This fixed disc closes the outer side of a small robot's wheel and carries one of its two bearings. Along the axle, from the wheel's inner face, the disc may take up 20 to 22 mm. A metal frame inside lines it up with two pilots of 7.97 mm, 12 mm to either side of the centre on the y axis, and holds it by M2 threads at x 8.5, y -9.7 and x -8.5, y 9.7 mm. The bearing ring has a 43.9 mm bore, is 3.2 mm long and presses on from inside, with a load of up to 16 N. Motor leads run within 17 mm of the centre, between 150 and 250 degrees from the x axis. Gear teeth turn just outside them, at 17.6 to 19.8 mm radius, with their tips at 9.9 mm. The motor's pinion drives them: it is 11.34 mm across, its axis runs along x at 13.9 mm from the wheel's inner face, and it ends at x 20 mm. The yearly need is 40.

The bearing's seat has to be round and square to the disc, so I turn the core from acetal rod, which cuts cleanly and holds its size. The 2 mm disc is 47 mm across. Its spigot is 44 mm, a 0.1 mm press in the ring, and 3.5 mm long, just more than the ring.

The leads must not touch the teeth. Between 150 and 250 degrees I leave a guard wall, 1.2 mm thick from 18 mm radius outwards, that reaches in to 10.5 mm and stops about 0.6 mm short of the tooth tips. It comes from a turned boss; milling the hollow removes the rest and thins the spigot to 1.1 mm elsewhere. The spigot can't be thicker beside the pinion, whose corners reach 20.63 mm from the centre there and clear the hollow's 20.9 mm radius by 0.27 mm.

Two reamed 8 mm holes fit the pilots with 0.03 mm of play, so the frame sets the position and the screws only hold. The M2 holes are countersunk to keep the wheel's face flat.

The model, in FreeCAD:

```python
"""Outer core. The fixed disc that shuts the wheel and carries the other bearing ring"""

import math
import FreeCAD as App
import Part
from FreeCAD import Vector

POST_PITCH = 24
CORE_D, CORE_W, PLATE = 47, 22, 2
JOURNAL_D, JOURNAL_WALL, JOURNAL_L = 44, 1.1, 3.5  # the cores' spigots for the bearing rings
OUTER_PILOT = 8
TIE_AT = [(8.5, -9.7), (-8.5, 9.7)]
RECESS_CORNER = 2.2
GUARD_R, GUARD_WALL, GUARD_Z, GUARD_FROM, GUARD_ARC = 18, 1.2, 10.5, 150, 100  # wall between the motor's leads and the gear
LEAD_IN = 0.3
M2_CLEAR = 2.4
M2_SINK = 4.48
PILLARS = [(0, POST_PITCH / 2), (0, -POST_PITCH / 2)]

under = CORE_W - PLATE


def outer_recess():
    """The hollow of the outer core: all inside the spigot but the wall that keeps the motor's leads from the crown teeth."""
    recess = Part.makeCylinder(JOURNAL_D / 2 - JOURNAL_WALL, under, Vector(0, 0, 0), Vector(0, 0, 1), 360 - GUARD_ARC)
    recess.rotate(Vector(0, 0, 0), Vector(0, 0, 1), GUARD_FROM + GUARD_ARC)
    corners = [e for e in recess.Edges if math.hypot(e.CenterOfMass.x, e.CenterOfMass.y) > GUARD_R + 1]
    recess = recess.makeFillet(RECESS_CORNER, corners)
    return recess.fuse(Part.makeCylinder(GUARD_R, under)).removeSplitter()


def countersunk_hole(at, direction, radius, sink_radius):
    """A hole through the plate with a 90 degree countersink at its start."""
    hole = Part.makeCylinder(radius, PLATE, at, direction)
    sink = Part.makeCone(sink_radius, radius, sink_radius - radius, at, direction)
    return hole.fuse(sink)


core = Part.makeCylinder(CORE_D / 2, PLATE, Vector(0, 0, under))
spigot = Part.makeCylinder(JOURNAL_D / 2, JOURNAL_L, Vector(0, 0, under - JOURNAL_L))
core = core.fuse(spigot).removeSplitter()
ends = [e for e in core.Edges if min(abs(e.CenterOfMass.z - z) for z in (under - JOURNAL_L, CORE_W)) < 1e-4]
core = core.makeChamfer(LEAD_IN, ends)
guard = Part.makeCylinder(GUARD_R + GUARD_WALL, under - GUARD_Z, Vector(0, 0, GUARD_Z))
core = core.fuse(guard).removeSplitter()
core = core.cut(outer_recess())

for x, y in PILLARS:
    core = core.cut(countersunk_hole(Vector(x, y, under), Vector(0, 0, 1), OUTER_PILOT / 2, OUTER_PILOT / 2 + LEAD_IN))
for x, y in TIE_AT:
    core = core.cut(countersunk_hole(Vector(x, y, CORE_W), Vector(0, 0, -1), M2_CLEAR / 2, M2_SINK / 2))

result = core.removeSplitter()
Part.show(result)
```
